- Job: a hollow right-angle piece that carries a robot's forearm on the output of its elbow joint.
- Datum: the point where the two axes cross. Face A looks along −Z and face B along −X, each 59.8 mm from it.
- A meets the joint's flange: 117 mm across, pilot 91.9 mm by 5 mm long, ten M4 screws on a 102 mm circle.
- B meets the forearm's end: 111 mm across, pilot 85.9 mm by 5 mm long, ten M4 screws on a 96 mm circle.
- Screws stand at ±30, ±60, 95, −90, ±120 and ±150°, counter-clockwise seen from outside, from +X on A and +Y on B. They reach 7.2 mm below the face.
- An M3 locking screw enters radially at 0°, 3 mm below each face.
- Peak torque is 150 N m about A's axis, which bends B.
- Wires with plugs pass from A to B. Visible, IP54, 4,000 a year.

With faces only 59.8 mm from the crossing and mouths over 100 mm wide, the piece is a very tight bend. Its outside is a quarter turn that narrows from 115 to 109 mm.

Inside, the room is 107 mm wide behind a 92 mm pilot bore, so no steel core could be drawn out. It is gravity die-cast in A356 round a sand core, which high-pressure casting would wash away. Milling from solid would cut most of the block into chips, 4,000 times a year.

The wall is an even 4 mm. At the narrow end 150 N m bends it to 4.5 MPa, so stress does not set it.

Each mouth has an inner ring 12 mm deep for the screws. It holds 9 mm of M4 thread and the drill's run-out, and slopes back into the wall. The rings are cast with 1.2 mm to spare on the radius, then bored to 92 and 86 mm, 5.5 mm deep, for the pilots. Powder coating finishes the outside.

CAD program (FreeCAD, mm):

```python
"""Passive elbow. The origin is the centre of the bend: face A lies in z = 0, face B in x = 0,
and the two axes cross at (59.8, 0, 59.8)."""

import FreeCAD as App
import Part
from FreeCAD import Vector

WRIST_OFFSET = 163.9  # axis 5 beside axis 1
PITCH = {2: 0.4, 3: 0.5, 4: 0.7, 5: 0.8, 6: 1, 8: 1.25}
TAP_DRILL = {2: 1.6, 3: 2.5, 4: 3.3, 5: 4.2, 6: 5, 8: 6.8}
HEX_HEAD = {3: (5.5, 2, 7, 0.5), 4: (7, 2.8, 9, 0.8), 6: (10, 4, 12, 1.6)}  # flats, height, washer, its thickness
LEAD_IN = 0.5
SEAM_ANGLES = [30, 60, 95, 120, 150, -30, -60, -90, -120, -150]  # one is out of step, so that a seam shuts one way only
PILOT = 5
ALIGN_Z = -3

ORIGIN = Vector(0, 0, 0)
X, Y, Z = Vector(1, 0, 0), Vector(0, 1, 0), Vector(0, 0, 1)


class Seam:
    """A screwed connection. Ten hexagon screws stand in a port below z = 0. Their heads pass through keyholes
    in the next part's rim, and lie in the gap behind it, under a rubber band."""

    def __init__(s, r, port_r, m, seam_screw, ring_r, rim):
        s.r, s.port_r = r, port_r
        s.m, s.ring_r = m, ring_r
        s.keyhole_d = HEX_HEAD[m][2] + 0.5
        s.pilot_r = ring_r - s.keyhole_d / 2 - 0.25
        s.seam_thread = seam_screw - rim + 1


MEDIUM_SEAM = Seam(r=58.5, port_r=57.5, m=4, seam_screw=12, ring_r=51, rim=4)
ARM_SEAM = Seam(r=55.5, port_r=54.5, m=4, seam_screw=12, ring_r=48, rim=4)

# The joint modules' lengths, from the axis to the output seam and to the side port
LARGE_SIDE, LARGE_PORT = 94, 82
MEDIUM_SIDE = 68
SMALL_SIDE, SMALL_PORT = 65.7, 50
ARM_OFFSET = LARGE_PORT + LARGE_SIDE
FOREARM_OFFSET = WRIST_OFFSET - SMALL_SIDE - SMALL_PORT
BEND_R = ARM_OFFSET - MEDIUM_SIDE - FOREARM_OFFSET  # the passive elbow
BEND_WALL, BEND_STOCK = 4, 1.2


def tapped(m, depth):
    """A blind tapped hole from z = 0 down; the drill goes two pitches further."""
    thread = Part.makeCylinder(m / 2, depth, ORIGIN, -Z)
    drill = Part.makeCylinder(TAP_DRILL[m] / 2, depth + 2 * PITCH[m], ORIGIN, -Z)
    return thread.fuse(drill).removeSplitter()


def seam_holes(s):
    """The tapped side of a seam, whose face is z = 0: pilot bore, screw ring and alignment thread."""
    corners = [(0, 0), (0, -PILOT - 0.5), (s.pilot_r, -PILOT - 0.5), (s.pilot_r, -LEAD_IN),
               (s.pilot_r + LEAD_IN, 0), (0, 0)]
    profile = Part.Face(Part.makePolygon([Vector(r, 0, z) for r, z in corners]))
    pilot = profile.revolve(ORIGIN, Z, 360)
    hole = tapped(s.m, s.seam_thread).translated(Vector(s.ring_r, 0, 0))
    threads = [hole.rotated(ORIGIN, Z, angle) for angle in SEAM_ANGLES]
    align = Part.makeCylinder(1.5, 20, Vector(s.pilot_r - 1, 0, ALIGN_Z), X)
    return pilot.multiFuse(threads + [align])


BEND_PORTS = (App.Placement(Vector(BEND_R, 0, 0), App.Rotation(X, -Y, -Z, "ZXY")),  # to the elbow joint
              App.Placement(Vector(0, 0, BEND_R), App.Rotation(Y, -Z, -X, "ZXY")))  # to the forearm
BEND_SEAMS = (MEDIUM_SEAM, ARM_SEAM)


def bend_skin(inset=0):
    """A quarter bend that narrows from the elbow's seam to the forearm's."""
    wide, narrow = (seam.port_r - inset for seam in BEND_SEAMS)
    sections = []
    for k in range(9):
        angle = 90 * k / 8
        section = Part.Wire(Part.makeCircle(wide + (narrow - wide) * angle / 90))
        section.Placement = (App.Placement(ORIGIN, App.Rotation(Y, -angle))
                             * App.Placement(Vector(BEND_R, 0, 0), App.Rotation(Z, 180)))
        sections.append(section)
    return Part.makeLoft(sections, True, False, False, 8)


def screw_stock(bore, r, depth, radius=3):
    """The ring for the screws inside a mouth, with its inner corner rounded."""
    corner = Vector(bore, 0, -depth)
    slope = Vector(r - bore, 0, -4).normalize()
    normal = Vector(-slope.z, 0, slope.x)
    centre = Vector(bore + radius, 0, -depth + radius * (1 - normal.x) / normal.z)
    start = Vector(bore, 0, centre.z)
    middle = centre + (corner - centre).normalize() * radius
    end = centre - normal * radius
    sides = Part.makePolygon([start, Vector(bore, 0, 1), Vector(r, 0, 1), Vector(r, 0, -depth - 4), end])
    arc = Part.Arc(end, middle, start).toShape()
    return Part.Face(Part.Wire(sides.Edges + [arc])).revolve(ORIGIN, Z, 360)


def bend_core():
    """The passive elbow's room: it leaves an even wall, and a ring for the screws inside each mouth"""
    core = bend_skin(BEND_WALL)
    for port, seam in zip(BEND_PORTS, BEND_SEAMS):
        bore, depth = seam.pilot_r - BEND_STOCK, seam.seam_thread + 3
        ring = screw_stock(bore, seam.r, depth)
        core = core.cut(ring.transformed(port.toMatrix()))
    return core


bend = bend_skin().cut(bend_core())
for port, seam in zip(BEND_PORTS, BEND_SEAMS):
    bend = bend.cut(seam_holes(seam).transformed(port.toMatrix()))

result = bend
Part.show(result)
```
